On an elliptical trainer, each pedal bar hangs from a swinging arm. This part is the arm's long member, between two bearing sleeves.

- Datum: the axis of the upper sleeve. The lower sleeve's axis is parallel to it, 658 mm away.
- Both sleeves are steel, 31.75 mm outside, and lie square across the arm. They are joined to it for good.
- Along the arm: 780 N of pull from the user's weight.
- Across it, in the plane of swing: 200 N at the lower sleeve, either way, when the user hauls on the handle above.
- About 3.3 million swings, in a room where sweat drips on it.
- Two per machine: 40,000 a year.

Bending decides this part. At the upper sleeve's surface, 642 mm from the load, 200 N gives 128 N·m. A round tube of 31.75 × 2.4 mm has a section modulus of 1,510 mm³, so the stress is 85 MPa. The user's weight adds under 4 MPa. That is modest against the yield of S355, but the peak sits beside a weld that is loaded on every stroke, and there a stronger grade doesn't help. With the haul going either way, the stress ranges over 170 MPa, and a weld like this stands some 50 MPa for 3.3 million swings.

So such a tube misses its life: the range at its upper weld is over three times too high, and a crack there can drop the pedal. The arm is therefore a rectangular tube of 60 × 30 × 3 mm, deep side in the plane of swing. The upper sleeve passes through 32 mm holes in both of its side walls and is welded all round. Level with the sleeve's axis the moment is 132 N·m, and the tube, less its holes, has a section modulus of 6,290 mm³. The range is 42 MPa at the outer walls, which carry no weld there, and about 22 MPa beside the sleeve. The user's weight adds under 3 MPa.

The tube runs on to 24 mm above that axis, just short of the handle's lower end at 25 mm, so the handle's mount can't sit on the sleeve. Its designer is asked to start it on the tube's end, with a foot of the same 60 × 30 × 3 mm, which keeps the range at that weld under 40 MPa. Such a foot is 24 mm wide inside, so it must be bored to 25.8 mm for the 25.4 mm handle. That thins its side walls to 2.1 mm, but only at mid-depth, where bending hardly loads them. The mount's other welds must be held to the same 50 MPa, since the haul comes through them too.

The lower end can't run past its sleeve, as a bolt head in the pedal bar's bracket sits under 2 mm beneath it. This end is notched to the sleeve's 31.75 mm and stops 5 mm short of its axis, which gives 40 mm of weld on each side wall, where the haul has hardly any leverage. Plastic plugs, pushed in after coating, close the 12 × 24 mm openings fore and aft of the sleeve. The tube itself is 677 mm long.

It is sawn from stock, holed and notched in a jig that sets the 658 mm, then welded and powder coated.

The model, in CadQuery:

```python
"""Arm tube. The origin is on the lower sleeve's axis; the upper sleeve's axis, the brief's datum, is at z = 658."""

import cadquery as cq

INCH = 25.4
ARM_L = 658
ARM_DEEP, ARM_WIDE, ARM_WALL, ARM_CORNER = 60, 30, 3, 6  # deep side along x, in the plane of swing
SLEEVE_D = 1.25 * INCH
SLEEVE_HOLE_D = 32  # the upper sleeve passes through
LOWER_GAP = 5  # from the lower sleeve's axis to the tube's end
UPPER_END = 24  # beyond the upper sleeve's axis; the handle's mount starts here


def cross_hole(d, z, span=120):
    return cq.Workplane("XZ", origin=(0, 0, z)).circle(d / 2).extrude(span / 2, both=True)


def rounded_bar(deep, wide, corner, z0, z1):
    return cq.Workplane("XY", origin=(0, 0, z0)).rect(deep, wide).extrude(z1 - z0).edges("|Z").fillet(corner)


z0 = LOWER_GAP
z1 = ARM_L + UPPER_END

tube = (
    rounded_bar(ARM_DEEP, ARM_WIDE, ARM_CORNER, z0, z1)
    .cut(rounded_bar(ARM_DEEP - 2 * ARM_WALL, ARM_WIDE - 2 * ARM_WALL, ARM_CORNER - ARM_WALL, z0, z1))
    .cut(cross_hole(SLEEVE_D, 0))
    .cut(cross_hole(SLEEVE_HOLE_D, ARM_L))
)

result = tube
```
